- Stops room light at the edge of a small flap that closes a dark chamber. The flap opens for every plate.
- Datum: centre of the port frame, x across and z up, mm.
- It sits on the flat floor of the frame's recess, 194×48, corner radius 2.2. The floor has a window 187×33, centred at z 3.5, which must stay open. Only in its two upper corners, beyond x ±84 and above z 13, does the floor reach in, to carry a magnet and a sensor.
- The flap is 193 wide and reaches z 23.3. Shut, its back stands 1.5 off the floor.
- The flap's hinge axis is at z -19.7. Hinge and springs need the space up to z -16.5.
- Magnets at x -89, z 16.8 pull the flap shut. The seal may ask for no more than 5 N there.
- A magnet and a sensor, each within 3 of x ±89, z 16.8, must stay uncovered.
- 400 a year.

The magnets are weak, so the seal has to be soft and narrow. It is open-cell polyurethane foam that needs only 4 kPa at 25% squeeze, and it must be black, since pale foam this narrow lets light through. A 2 mm sheet pressed into the 1.5 mm gap gives just that.

The outline is 193 x 39.5 mm round a 187 x 33 mm window, a band 3 to 3.3 mm wide with an area of about 1,450 mm². At 4 kPa it pushes back with 5.8 N, centred 23.5 mm above the hinge: 136 N mm. The magnets act 36.5 mm above the hinge, so they must supply 3.7 N. A band twice as wide would need about twice that and pass the 5 N limit.

The lower edge lies 3.5 mm above the hinge axis, clear of the springs. The band runs outside the magnet and the sensor, which lie within its window.

It is cut in one piece on a steel-rule die. Four separate strips would leave joints at the corners, where light could pass.

The part in build123d (millimetres):

```python
"""Seal. Soft open-cell polyurethane foam, 4 kPa at 25 %."""

from build123d import *

PORT_Z = 88
FOAM_T = 2
WINDOW_W = 187
WINDOW_Z = (75, 108)
FLAP_Z = 68.3
FLAP_L = 43
FLAP_W = 193
SEAL_Z = (FLAP_Z + 3.5 - PORT_Z, FLAP_Z + FLAP_L - PORT_Z)
CORNER_4 = 2.2


def panel(x, y, mode=Mode.ADD):
    """A rectangle between two limits on each axis, in the open BuildSketch."""
    with Locations((x[0], y[0])):
        Rectangle(x[1] - x[0], y[1] - y[0], align=Align.MIN, mode=mode)


def port_window(mode):
    with Locations((0, sum(WINDOW_Z) / 2 - PORT_Z)):
        RectangleRounded(WINDOW_W, WINDOW_Z[1] - WINDOW_Z[0], CORNER_4, mode=mode)


with BuildPart() as seal:
    with BuildSketch(Plane.XZ) as face:
        panel((-FLAP_W / 2, FLAP_W / 2), SEAL_Z)
        fillet(face.vertices(), 2)
        port_window(Mode.SUBTRACT)
    extrude(amount=FOAM_T)

result = seal.part
```
